A turntable's deck is a 2 mm stainless sheet on eight radial spokes. Under the spokes lies a flat ring, 50 mm wide and 6 mm thick, which runs on eight rollers. Midway between spokes nothing joins ring and sheet, and that is this part's job.

- Sheet underside to ring top: 20 mm.
- The ring reaches from 525 to 575 mm from the deck's axis.
- The deck's outer wall stands at 687 mm.
- When the table stands locked for loading, a roller lies exactly under each of these places, and one may push up with as much as 2.7 kN.
- It is welded in from below, and is wet in use.
- Eight per deck, 160 a year.

The load is pure compression through a 20 mm gap, so a piece of flat bar on edge is enough: 6 x 20 mm, stainless 304 like the sheet and ring it is welded to. The bar's stock width fills the gap, and only its length is cut.

It stands along a radius and so crosses the ring's full width. At 2.7 kN the pressure is 2700 / (6 × 50) = 9 MPa. At 20 mm high and 6 mm thick it will not buckle.

The length is 100 mm, twice the ring's width. The extra length spreads the roller's push along the thin sheet, and leaves bar beyond the ring where the weld to the sheet is easy to reach.

Two square saw cuts finish it. It is open on both sides and holds no water.

CAD program (build123d, mm):

```python
"""Deck rib. It lies along X, the deck's radius, with Z up; its origin is its middle, 570 mm from the deck's axis and 10 mm below the sheet."""

from collections import namedtuple
from build123d import *

Tube = namedtuple("Tube", "w h wall r")
SPOKE = Tube(40, 20, 2, 3)
RIB = Tube(6, SPOKE.h, 0, 0)
RIB_L = 100


def chamfered(points):
    """The corners (r, z) of a profile; a third number chamfers that corner."""
    out = []
    for before, point, after in zip([points[-1], *points], points, [*points[1:], points[0]]):
        here = Vector(point[:2])
        out += [here + (Vector(p[:2]) - here).normalized() * point[2] for p in (before, after)] if len(point) > 2 else [here]
    return [(p.X, p.Y) for p in out]


def turn(points, plane=Plane.XZ, mode=Mode.ADD):
    """Revolves a half profile about the plane's y direction."""
    with BuildSketch(plane) as profile:
        Polygon(*chamfered(points), align=None)
    revolve(profile.sketch, Axis(plane.origin, plane.y_dir), mode=mode)


def drill(holes):
    """Holes as a 118 degree drill leaves them, its tip at their depth; threads stand at their major diameter."""
    for hole in holes:
        r, kind = hole.d / 2, hole.finish[0] if hole.finish else None
        wide = hole.thread.d / 2 if hole.thread else hole.finish[1] / 2 if kind else r
        mouth = [(wide, -1), (wide, 0), (r, wide - r)] if kind == "countersink" else [(wide, -1), (wide, hole.length), (r, hole.length)] if wide > r else [(r, -1)]
        side = Plane(hole.at, z_dir=hole.way).x_dir
        turn([(0, -1), *mouth, (r, hole.depth - 0.6 * r), (0, hole.depth)], Plane(hole.at, side, side.cross(hole.way)), Mode.SUBTRACT)


def tube_section(tube, plane):
    with BuildSketch(plane) as section:
        RectangleRounded(tube.w, tube.h, tube.r) if tube.r else Rectangle(tube.w, tube.h)
        if tube.wall:
            RectangleRounded(tube.w - 2 * tube.wall, tube.h - 2 * tube.wall, tube.r - tube.wall, mode=Mode.SUBTRACT)
    return section.sketch


tube = RIB
length = RIB_L
holes = ()

with BuildPart() as part:
    extrude(tube_section(tube, Plane.YZ), length / 2, both=True)
    drill(holes)

result = part.part
```
